Fine wires run to a drone camera's tilt motor in a channel along the underside of its fork, and this lid hides and shields them. Seen in plan from the point where the tilt and roll axes cross, x aft and y to the left, the channel's mouth has corners at (51.7, 11.5), (51.7, 34.4), (36.4, 50), (12.6, 50), (12.6, 46.5), (34.4, 46.5), (48.2, 32.4) and (48.2, 11.5) mm; the two outer bends have 10.5 mm radii, the inner ones 7.5 mm. The fork is a painted aluminium die casting; the channel's walls close in by 0.025 mm a side for each millimetre of depth and have no ledge. Rubber wire grips begin 6.4 mm inside the mouth. The lid carries no load but faces rain and must weigh little, as the motors swing it; 20,000 a year.

With no load to carry, the lid can be a thin PC-ABS moulding, bonded in place. Screws would not fit in a strip 3.1 mm wide.

It is 1.5 mm thick and sits flush with the fork, which leaves almost 5 mm between its inner face and the wire grips. Nothing in the channel stops it there, and a jig pressed on from below would not keep it from sinking in, so strips of masking tape, stuck to the lid's outer face and to the fork on both sides, must hold it level until the adhesive sets. Its outline is just over 0.2 mm inside the channel's mouth all round, so that it drops in without trimming. The channel narrows inward while the lid widens, which leaves 0.16 mm a side at the lid's inner edge. Over its 39 mm, moulding and casting can each be 0.1 mm out, together 0.1 mm a side, and the other 0.06 mm is for the fork's paint. An inset of 0.08 mm would leave only 0.04 mm a side there, less than moulding and casting alone can take. At 0.16 mm it is still a fine gap for adhesive.

The edges have 1° of draft. A pin gate feeds the strip on its inner face, so the visible face has no gate mark and the edges stay clean for bonding.

The model, in FreeCAD:

```python
"""Fork cover, as it sits under the fork.

Origin where the tilt and roll axes cross; x aft, y to the right (the brief's y is negative here), z up.
"""

import math
import FreeCAD as App
import Part
from FreeCAD import Vector

DRAFT = 1
COVER_GAP = 0.2  # from the channel's mouth to the lid's inner edge: room for moulding, casting and paint
COVER = 1.5


def slope(degrees):
    return math.tan(math.radians(degrees))


def outline(corners, inset=0, z=0):
    """A closed wire through corners (x, y, radius), moved inward by inset."""
    spots = [Vector(c[0], c[1], z) for c in corners]
    turn = math.copysign(1, sum(a.x * b.y - a.y * b.x for a, b in zip(spots, spots[1:] + spots[:1])))
    bends = []
    for k, corner in enumerate(corners):
        before = (spots[k] - spots[k - 1]).normalize()
        after = (spots[(k + 1) % len(spots)] - spots[k]).normalize()
        tip = spots[k] + Vector(0, 0, turn).cross(before + after) * (inset / (1 + before.dot(after)))
        if len(corner) < 3:
            bends.append([tip])
            continue
        r = corner[2] - inset * math.copysign(1, turn * before.cross(after).z)
        half = math.acos(before.dot(after)) / 2
        middle = tip + (after - before).normalize() * (r / math.cos(half) - r)
        bends.append([tip - before * (r * math.tan(half)), middle, tip + after * (r * math.tan(half))])
    edges = []
    for bend, following in zip(bends, bends[1:] + bends[:1]):
        if len(bend) == 3:
            edges.append(Part.Arc(*bend).toShape())
        edges.append(Part.LineSegment(bend[-1], following[0]).toShape())
    return Part.Wire(edges)


def slab(corners, start, end, draft, inset=0):
    """An outline extruded from start to end, narrowing by its draft."""
    low = outline(corners, inset, start)
    high = outline(corners, inset + abs(end - start) * slope(draft), end)
    return Part.makeLoft([low, high], True, True)


FORK_HALF = 8
FORK_CHANNEL = [(51.7, 11.5), (51.7, 34.4, 10.5), (36.4, 50, 10.5), (12.6, 50), (12.6, 46.5), (34.4, 46.5, 7.5), (48.2, 32.4, 7.5), (48.2, 11.5)]


def fork_side(corners, side):
    return [(c[0], side * c[1], *c[2:]) for c in corners]


cover = slab(fork_side(FORK_CHANNEL, -1), COVER - FORK_HALF, -FORK_HALF, DRAFT, inset=COVER_GAP)

result = cover
Part.show(result)
```
